This part is the backbone of a 72 g four-rotor aircraft and carries everything else. Taking its centre as datum, the motor axes lie 50.5 mm out along ±X and ±Y; each motor has three M1.6 screws on a 9 mm circle, one pointing outward, and a shaft that projects 1.3 mm below its base and carries a 3.2 mm clip there. The same screws clamp a propeller guard under the plate at each motor, and two of its stays run outward beneath the plate, at 45° to either side of the arm's line. The electronics stand on 2.8 mm spigots at (±13, ±13), and the battery holder hangs from four press nuts, 3.24 mm over the knurl and made for 2 mm sheet, 11.3 mm out along each axis. Each motor lifts up to 0.7 N, and the craft should survive a 1 m fall. Propeller wash blows down over the arms. The workshop has no carbon-fibre sheet; it needs 300 a year.

Without carbon sheet, I take 2 mm phenolic laminate, the thickness the press nuts need, and rout the outline in one piece. Inside corners have at least 2 mm radius, so a small cutter can follow them.

The arms taper from 6.3 mm at the root to 4.2 mm at the neck, which follows the bending moment and blocks little of the wash. At the root, 0.7 N × 33 mm gives 5.5 MPa, against about 100 MPa for the laminate.

Holes are 2.9 mm for the spigots, 3.2 mm for a tight grip on the nuts, 1.7 mm for the motor screws and 4 mm round each clip. A 12 mm square window lightens the centre.

The fall is not met. One arm stores at most about 0.08 J before it breaks, and the fall brings 0.7 J. The outline would suit a stronger sheet.

CAD program (FreeCAD, mm):

```python
"""Frame. The origin is the centre of its top face, and the craft's nose points between +x and -y."""

import FreeCAD as App
import Part
from FreeCAD import Vector
from math import cos, radians, sin, sqrt, tan

ARM = 50.5                      # centre to motor axis
PLATE = 2
STACK = 26                      # whoop board pattern, four M2
HOLDER_SQUARE = 16              # 16 x 16 pattern, with M2 press nuts
NUT_HOLE = 3.2
M16_CLEAR = 1.7
MOTOR_PCD = 9
STACK_HOLE = 2.9                # takes a spacer's spigot
RELIEF_D = 4                    # room for the shaft's clip
WINDOW, WINDOW_R = 12, 3        # lightening window
ARM_CORNERS = [                 # one edge of an arm: along, across, radius
    (16.3, 13.1, 2.2),          # lug
    (6.9, 3.6, 4.7),            # scallop
    (ARM - 7.6, 2, 5.5),        # neck
    (ARM - 3.4, 6.9, 2.6),      # lobe round a motor screw
    (ARM + 0.3, 5.4, 3.5),      # waist
    (ARM + 7.8, 9.9, 1.4),      # prong, over a stay of the guard
    (ARM + 5.5, 1.9, 2),        # notch
]
ARM_TIP = (ARM + 6.6, 0, 2)


def turned(u, v, angle):
    a = radians(angle)
    return u * cos(a) - v * sin(a), u * sin(a) + v * cos(a)


def rounded_outline(corners):
    """A face from corners (x, y, radius)."""
    points = [Vector(x, y, 0) for x, y, r in corners]
    arcs = []
    for i, (x, y, r) in enumerate(corners):
        p = points[i]
        back = (points[i - 1] - p).normalize()
        ahead = (points[(i + 1) % len(points)] - p).normalize()
        half = back.getAngle(ahead) / 2
        inward = (back + ahead).normalize()
        setback = r / tan(half)
        arcs.append((p + back * setback, p + inward * (r / sin(half) - r), p + ahead * setback))
    edges = []
    for i, (start, middle, end) in enumerate(arcs):
        edges.append(Part.LineSegment(arcs[i - 1][2], start).toShape())
        edges.append(Part.Arc(start, middle, end).toShape())
    return Part.Face(Part.Wire(edges))


QUARTERS = (0, 90, 180, 270)
EARS = [turned(MOTOR_PCD / 2, 0, a) for a in (0, 120, 240)]
STACK_HOLES = [turned(STACK / 2, -STACK / 2, a) for a in QUARTERS]      # nose, left, tail, right
HOLDER_HOLES = [turned(HOLDER_SQUARE / sqrt(2), 0, a) for a in QUARTERS]
MOTOR_AXES = [turned(ARM, 0, a) for a in QUARTERS]
MOTOR_HOLES = [turned(ARM + u, v, a) for a in QUARTERS for u, v in EARS]


def frame_outline():
    arm = [(u, -v, r) for u, v, r in ARM_CORNERS] + [ARM_TIP] + ARM_CORNERS[::-1]
    return rounded_outline([(*turned(u, v, a), r) for a in QUARTERS for u, v, r in arm])


down = Vector(0, 0, -PLATE)
frame = frame_outline().extrude(down)

w = WINDOW / 2
window = rounded_outline([(x, y, WINDOW_R) for x, y in ((-w, -w), (w, -w), (w, w), (-w, w))])
cutters = [window.extrude(down)]
for places, diameter in (
    (STACK_HOLES, STACK_HOLE),
    (HOLDER_HOLES, NUT_HOLE),
    (MOTOR_AXES, RELIEF_D),
    (MOTOR_HOLES, M16_CLEAR),
):
    for x, y in places:
        cutters.append(Part.makeCylinder(diameter / 2, PLATE, Vector(x, y, -PLATE)))

result = frame.cut(cutters)
Part.show(result)
```
